When the craft noses into grass or a branch, the thin front edge of its floor plate takes the knock. Design a guard for that edge.

The floor is 1.5 mm thick. Seen from above, with x from the centre line and y aft from frame zero, its nose is a blunt point at (0, -45) whose edges slope back at 26° to x = ±14.8, then run straight aft. An opening in the floor begins at y = -36.7 on the centre line and widens aft, to x = ±6.1 at y = -33.8; leave it free.

Two M2 screws come up from below at (±12.75, -36) into 3.5 mm posts that stand on the floor. A spare M2 hole at (0, -42) should stay usable. The ground is 4.5 mm below the floor's underside when the craft is parked, and the screw heads with washers need 1.6 mm of that.

The whole craft weighs up to 250 g. Quantity: 300 a year, with no moulds.

I wrap the nose in a channel: a 1.2 mm sole below, a rim in front and at the sides, and a tab above. It slides on from the front and the two post screws lock it through the sole. With the sole, washers and heads, 1.7 mm of ground clearance remains.

The rim bears on the plate's edge in front, so a knock goes straight into the floor and not into the screws. At the sides it has 0.25 mm of play, which lets a rigid part slide on. The tab is 1.4 mm thick and sits 0.25 mm above the plate, and stops the nose peeling out. A 2.2 mm hole through tab and sole keeps the spare hole open.

This undercut shape suits powder printing, and PA12 is tough enough for knocks, though it cushions little. The sole's rear edge is notched round the floor's opening.

CAD program (OpenSCAD, mm):

```openscad
// Nose bumper. Sole, rim and tab round the nose of the bottom plate. z = 0 is the plate's underside.

$fn = 96;

PLATE_T = 1.5;                      // bottom plate, the craft's floor
SOFT_EDGE = 0.4;                    // top edges of the tab
SKIN = 1.2;                         // sole
M2_CLEAR = 2.2;
PLAY = 0.25;                        // between a printed face and what it passes or holds
NOSE_POST = [12.75, -36];
NOSE_HOLE = [0, -42];               // spare, through bumper and plate
CHEVRON = tan(26);                  // slope of the nose
NOSE_Y = -45;
NOSE_W = 14.8;
NOSE_R = 2;
NOSE_CORNER_R = 1.5;
RIM = 1.2;
BUMPER_END = -34.5;
BUMPER_SOLE_END = -33.3;
BUMPER_SOLE_NOTCH = [[0, -38, 1], [9.5, BUMPER_SOLE_END, 0], [9.5, BUMPER_SOLE_END + 1, 0]];    // clear of the opening in the floor
BUMPER_TAB_T = 1.4;
TAB_RING_R = 1.9;                   // seam round the tab's hole
TAB_RING_W = 0.5;
TAB_RING_DEPTH = 0.3;
BUMPER_TAB = [[5.6, -48, 0], [5.6, -43.4, 1], [4, -41, 4], [0, -38.5, 3.5]];

ARC_STEPS = 16;                     // facets in a rounded corner
eps = 0.01;
top = PLATE_T + PLAY;

// A whole outline from its +x half.
function both(half) = concat(half,
    [for (i = [len(half) - 1 : -1 : 0]) if (half[i][0] != 0) [-half[i][0], half[i][1], half[i][2]]]);

function xy(p) = [p[0], p[1]];
function unit(v) = v / norm(v);

// The points of corner b, between its neighbours a and c.
function corner(a, b, c) =
    b[2] == 0 ? [xy(b)] :
    let (
        r = b[2],
        u = unit(xy(a) - xy(b)),
        v = unit(xy(c) - xy(b)),
        half = acos(u * v) / 2,
        centre = xy(b) + unit(u + v) * r / sin(half),
        start = xy(b) + u * r / tan(half) - centre,
        from = atan2(start[1], start[0]),
        turn = sign(cross(v, u)) * (180 - 2 * half)
    )
    [for (i = [0 : ARC_STEPS])
        let (angle = from + turn * i / ARC_STEPS)
        centre + r * [cos(angle), sin(angle)]];

// Straight sides with a radius at each corner [x, y, radius].
module rounded(corners) {
    n = len(corners);
    polygon([for (i = [0 : n - 1])
        each corner(corners[(i + n - 1) % n], corners[i], corners[(i + 1) % n])]);
}

// The bottom plate's nose, grown by so much and cut off at y = end.
module nose(grow, end, radius) {
    y = NOSE_Y - grow * norm([1, CHEVRON]);
    w = NOSE_W + grow;
    rounded(both([
        [0, y, NOSE_R + grow],
        [w, y + w * CHEVRON, NOSE_CORNER_R + grow],
        [w, end, radius]
    ]));
}

module sole() {
    translate([0, 0, -SKIN])
        linear_extrude(SKIN)
            difference() {
                nose(RIM, BUMPER_SOLE_END, 1.2);
                rounded(both(BUMPER_SOLE_NOTCH));
            }
}

module rim() {
    linear_extrude(top)
        difference() {
            nose(RIM, BUMPER_END, 0.6);
            translate([0, PLAY])            // play at the sides only: in front the rim bears on the plate's edge
                nose(PLAY, BUMPER_SOLE_END, 0);
        }
}

module tab_outline() {
    intersection() {
        rounded(both(BUMPER_TAB));
        nose(RIM, BUMPER_END, 0.6);
    }
}

// The tab, its top edges rounded.
module tab() {
    translate([0, 0, top])
        hull()
            for (a = [0 : 7.5 : 90])
                linear_extrude(BUMPER_TAB_T - SOFT_EDGE * (1 - sin(a)))
                    offset(delta = -SOFT_EDGE * (1 - cos(a)))
                        tab_outline();
}

difference() {
    union() {
        sole();
        rim();
        tab();
    }

    // screw holes
    for (p = [[-NOSE_POST[0], NOSE_POST[1]], NOSE_POST, NOSE_HOLE])
        translate([p[0], p[1], -SKIN - eps])
            cylinder(d = M2_CLEAR, h = SKIN + top + BUMPER_TAB_T + 2 * eps);

    // seam round the tab's hole
    translate([NOSE_HOLE[0], NOSE_HOLE[1], top + BUMPER_TAB_T - TAB_RING_DEPTH])
        linear_extrude(TAB_RING_DEPTH + eps)
            difference() {
                circle(TAB_RING_R + TAB_RING_W / 2);
                circle(TAB_RING_R - TAB_RING_W / 2);
            }
}
```
